This block guards one side of a tilting camera on a sewer robot's arm. Datum is the tilt axis at the arm's middle plane: x rearward, y outward, z up, in mm. It stands on a side plate (z −23, y 42 to 62) with M5 threads at x 9 and 51, y 51, and 4 mm dowels at x −8 and 64, y 48. A bridge meets it at y 26, with 4 mm dowels at x/z 51/−12 and 37/7 and M6 ties at 38/−14 and 49/8. The camera, 50 wide and 22 in radius, needs an 18 × 8 flanged bush at y 26 and a 12 × 8 slip clutch at y 36 to 44. With the arm raised, a hull of 72 radius lies upright 128 behind. Stay within 90 of the arm's long axis, at z −53. Obstacles push with 800 N. Forty a year.

The block must hold the camera's bearing and clutch in line and take knocks, so it is milled from solid 6061 and anodised. It reaches from 14 mm ahead of the tilt axis to 72 behind, and 23 above it, 1 mm higher than the camera's body.

A square outer corner would lie 98 mm from the arm's long axis. A 40 mm radius brings the farthest point to 84, inside the 90 allowed. The back is hollowed to 73.5 mm about the hull's axis, which leaves 1.5 mm when the raised arm rolls round it.

One stepped bore from the inner face, 18 then 12 mm, seats bush and clutch in a single setting. Two M5 screws, sunk from above, hold the foot. If its two 4 mm dowels took all 800 N, they would see 32 MPa in shear. The M6 threads for the ties stop short of the screws' counterbores.

Both counterbores would hold sewage, so a 6 mm drain breaks into each from the outer face, at x 9 and x 51. A single drain behind the screws, at x 67, would end blind, 8 mm short of the rear counterbore. Each drain begins 0.2 mm above the screw's seat, which stays whole, and reaches 1.2 mm above the 5 mm high head. A 4 mm drain would lie wholly behind the head, where sewage has a gap of only 0.5 mm to pass.

CAD program (FreeCAD, mm):

```python
"""Near guard. The origin lies on the arm's long axis, 128 behind the tilt axis and 53 below it; outward is -y in the finished part."""

import math
import FreeCAD as App
import Part
from FreeCAD import Vector

PITCH = {2: 0.4, 2.5: 0.45, 3: 0.5, 4: 0.7, 5: 0.8, 6: 1, 8: 1.25}
TAP_DRILL = {2: 1.6, 2.5: 2.05, 3: 2.5, 4: 3.3, 5: 4.2, 6: 5, 8: 6.8}
CLEARANCE = {2.5: 2.9, 3: 3.4, 4: 4.5, 5: 5.5, 6: 6.6, 8: 9}
COUNTERBORE = {2.5: 5, 4: 8, 5: 9.5, 6: 11, 8: 14}
HULL_R = 70
CHEEK_R = 30
CHEEK_OUT = 62
PIVOT_D = 16
CAMERA_AT = (-128, 53)
CLUTCH_D = 12
GUARD_X, GUARD_IN, GUARD_TOP, GUARD_SCREW_X, GUARD_SCREW_Y, GUARD_SEAT = (-142, -56), 26, 76, (-119, -77), 51, 47
GUARD_SWEEP = HULL_R + 3.5  # the guard's back is hollowed to roll past the hull and the lid screws' heads at full lift
GUARD_ROUND = 40
TRUNNION_SEAT = 8.5
GUARD_DOWELS = ((-77, 41), (-91, 60))
GUARD_TIES = ((-90, 39), (-79, 61))
TIE_TAP = 15.5
FOOT_DOWEL_X = (-136, -64)
FOOT_DOWEL_Y = 48

UP = Vector(0, 0, 1)
DOWN = Vector(0, 0, -1)
INWARD = Vector(0, 1, 0)
OUTWARD = Vector(0, -1, 0)


def Bore(origin, way, *steps):
    """A hole in a face that looks along way, in steps of (diameter, depth)."""
    hole, top = None, 0
    for d, depth in steps:
        step = Part.makeCylinder(d / 2, depth - top, origin - way * top, way * -1)
        hole = hole.fuse(step) if hole else step
        top = depth
    return hole


def TappedHole(origin, way, d, depth):
    """A coarse thread, with three pitches of tap drill beyond it."""
    return Bore(origin, way, (d, depth), (TAP_DRILL[d], depth + 3 * PITCH[d]))


def ScrewHole(seat, d, depth, above):
    """Clearance under a screw's seat, and above it a counterbore."""
    return Bore(seat + UP * above, UP, (COUNTERBORE[d], above), (CLEARANCE[d], above + depth))


def guard():
    """What both guards have, in the near hand."""
    x = GUARD_X[0]
    top = Vector(x, -34, GUARD_TOP)
    low = Vector(x, -CHEEK_OUT, 42)
    corners = [top, Vector(x, -GUARD_IN, GUARD_TOP), Vector(x, -GUARD_IN, CHEEK_R), Vector(x, -CHEEK_OUT, CHEEK_R), low]
    chord = top - low
    bulge = GUARD_ROUND - math.sqrt(GUARD_ROUND**2 - (chord.Length / 2) ** 2)
    outward = Vector(0, -chord.z, chord.y) * (1 / chord.Length)
    middle = (top + low) * 0.5 + outward * bulge
    edges = [Part.LineSegment(a, b).toShape() for a, b in zip(corners, corners[1:])]
    edges.append(Part.Arc(low, middle, top).toShape())
    body = Part.Face(Part.Wire(edges)).extrude(Vector(GUARD_X[1] - GUARD_X[0], 0, 0))
    body = body.cut(Part.makeCylinder(GUARD_SWEEP, 3 * GUARD_TOP, Vector(0, 0, -1.5 * GUARD_TOP)))

    holes = [Bore(Vector(CAMERA_AT[0], -GUARD_IN, CAMERA_AT[1]), INWARD, (PIVOT_D + 2, TRUNNION_SEAT))]
    holes += [Bore(Vector(x, -GUARD_IN, z), INWARD, (4, 7)) for x, z in GUARD_DOWELS]
    holes += [
        ScrewHole(Vector(x, -GUARD_SCREW_Y, GUARD_SEAT), 5, GUARD_SEAT - CHEEK_R, GUARD_TOP - GUARD_SEAT)
        for x in GUARD_SCREW_X
    ]
    holes += [Bore(Vector(x, -FOOT_DOWEL_Y, CHEEK_R), DOWN, (4, 7)) for x in FOOT_DOWEL_X]
    holes += [Bore(place, OUTWARD, (6, 8)) for place in GUARD_DRAINS]
    for hole in holes:
        body = body.cut(hole)
    return body


GUARD_DRAINS = [Vector(x, -CHEEK_OUT, GUARD_SEAT + 3.2) for x in GUARD_SCREW_X]  # into each counterbore, clear of the seat and reaching above the screw's head

part = guard()
part = part.cut(Bore(Vector(CAMERA_AT[0], -GUARD_IN, CAMERA_AT[1]), INWARD, (CLUTCH_D, 18)))  # seat of the slip clutch
for x, z in GUARD_TIES:
    part = part.cut(TappedHole(Vector(x, -GUARD_IN, z), INWARD, 6, TIE_TAP))

result = part
Part.show(result)
```
